A magnet rotor turning at 10,000 rpm has to be balanced in two planes, and neither its magnets nor their thin sleeve may be cut. Provide a part for each end of the magnets from which metal can be taken.

- Shaft: 9.95 mm diameter where the parts sit.
- Magnets: 18.5 mm outside, 10 mm bore, 48 mm long.
- The finished rotor is pushed through a 19.5 mm stator bore.
- Free length beside the magnets: 10 mm at the rear; at the front a 12 mm shaft collar stands 4 mm from them and must locate the part.
- The magnets' field must not be short-circuited at their ends.
- Up to 130 °C.
- Two per motor, so 600 a year.

The ring is spare metal in the right place, so it should be dense, easy to drill and non-magnetic. Brass C360 is all three. Steel would lead the field round the magnets' ends.

Its length is 4 mm, which fills the space between magnets and collar at the front and fits easily at the rear, so one part serves both ends. The outside is 17 mm, below the magnets' 18.5 mm, so the ring cannot scrape the stator when the rotor goes in.

The 10 mm bore leaves 0.025 mm all round on the shaft for heat-cured epoxy. A wall of 3.5 mm gives a drill room: a 2 mm hole drilled 2.5 mm deep from the outside removes 0.07 g at about 7 mm radius, a correction of about 0.5 g mm. The ring weighs about 5 g, so several such holes are available. It is turned and parted from bar.

The part in build123d (millimetres):

```python
"""Balance ring."""

from build123d import *

EDGE = 0.3
CORE_D = 10
BALANCE_RING_D = 17
BALANCE_RING_L = 4
BALANCE_RING_OUTSIDE = [(BALANCE_RING_D, 0, EDGE), (BALANCE_RING_D, BALANCE_RING_L, EDGE)]
BALANCE_RING_BORE = [(CORE_D, 0, EDGE), (CORE_D, BALANCE_RING_L, EDGE)]


def half_section(outside, bore=None):
    """Half of a turned piece's section, with its corners broken."""
    corners = outside + (bore or [(0, outside[0][1]), (0, outside[-1][1])])[::-1]
    with BuildSketch() as section:
        Polygon(*[(d / 2, z) for d, z, *_ in corners], align=None)
        for d, z, size in (corner for corner in corners if len(corner) == 3 and corner[2]):
            vertex = section.vertices().sort_by_distance((d / 2, z, 0))[0]
            if size > 0:
                chamfer(vertex, size)
            else:
                fillet(vertex, -size)
    return Plane.XZ * section.sketch


outside = BALANCE_RING_OUTSIDE
bore = BALANCE_RING_BORE

with BuildPart() as ring:
    revolve(half_section(outside, bore), Axis.Z)

result = ring.part
```
